Two of these rails tie the top of the robot's traction frame together, one at the rear and one 290 mm ahead of it. Take the rail's middle as datum. It fits between the frame's two side rails, which are 31.75 mm square; their inner faces stand 639.7 mm apart and all tops are level. Rubber mounts for the electronics stand on top at 220 mm to each side, with M6 studs reaching 16.5 mm below the rail's top; they carry about 5 kg.

The rear rail also holds the upper hitch plate: 160 mm wide, centred, lapping 26 mm under the rail. It pulls or pushes level, along the travel, with up to 2.2 kN. Both rails should be the same piece. The place is damp and shaken. We need 40 a year.

The hitch load on the rear rail settles the section. I treat the ends as free to turn, which is the harsher case: 1,100 N × (320 − 40) mm = 308 N m. A square tube of 31.75 × 2.2 mm has about 2,290 mm³ of section modulus, so it sees 134 MPa against the 235 MPa yield of S235. The same outside as the side rails gives flush tops and plain butt welds.

The rail is sawn square to 639.7 mm. Two 9 mm holes in the top wall, 220 mm from the middle, take M6 blind rivet nuts, since nobody can reach inside a closed tube with a spanner. They lie on the wall's centre line, where the level hitch load bends it least. The mount's stud ends 13 mm above the lower wall.

The front rail has no need of this strength, but one piece for both places saves a drawing and a mix-up.

The part in FreeCAD (millimetres):

```python
"""Upper cross rail."""

import FreeCAD as App
import Part
from FreeCAD import Vector

GAUGE_14 = 1.9
TUBE, TUBE_WALL, TUBE_R = 31.75, 2.2, 3  # square frame tube
RIVET_NUT_HOLE, RIVET_NUT_RISE = 9, 1.5  # M6 blind rivet nut
HOOD_T = GAUGE_14
HOOD_HALF = 355
FRAME_HALF = HOOD_HALF - HOOD_T - RIVET_NUT_RISE
CROSS_L = 2 * (FRAME_HALF - TUBE)
MOUNT_X = 220
RIGHT = Vector(1, 0, 0)


def rounded_bar(width, height, corner, length):
    """A bar along z, centred on the origin, with its long edges rounded."""
    bar = Part.makeBox(width, height, length, Vector(-width / 2, -height / 2, -length / 2))
    long_edges = [e for e in bar.Edges if abs(e.CenterOfMass.z) < 0.001]
    return bar.makeFillet(corner, long_edges)


def box_tube(width, height, wall, corner, length):
    outer = rounded_bar(width, height, corner, length)
    inner = rounded_bar(width - 2 * wall, height - 2 * wall, corner - wall, length)
    return outer.cut(inner)


def frame_tube(length, hole_d, holes):
    """Along z, with its holes in the wall at +x."""
    tube = box_tube(TUBE, TUBE, TUBE_WALL, TUBE_R, length)
    for z in holes:
        tube = tube.cut(Part.makeCylinder(hole_d / 2, TUBE, Vector(0, 0, z), RIGHT))
    return tube


result = frame_tube(CROSS_L, RIVET_NUT_HOLE, [-MOUNT_X, MOUNT_X])
Part.show(result)
```
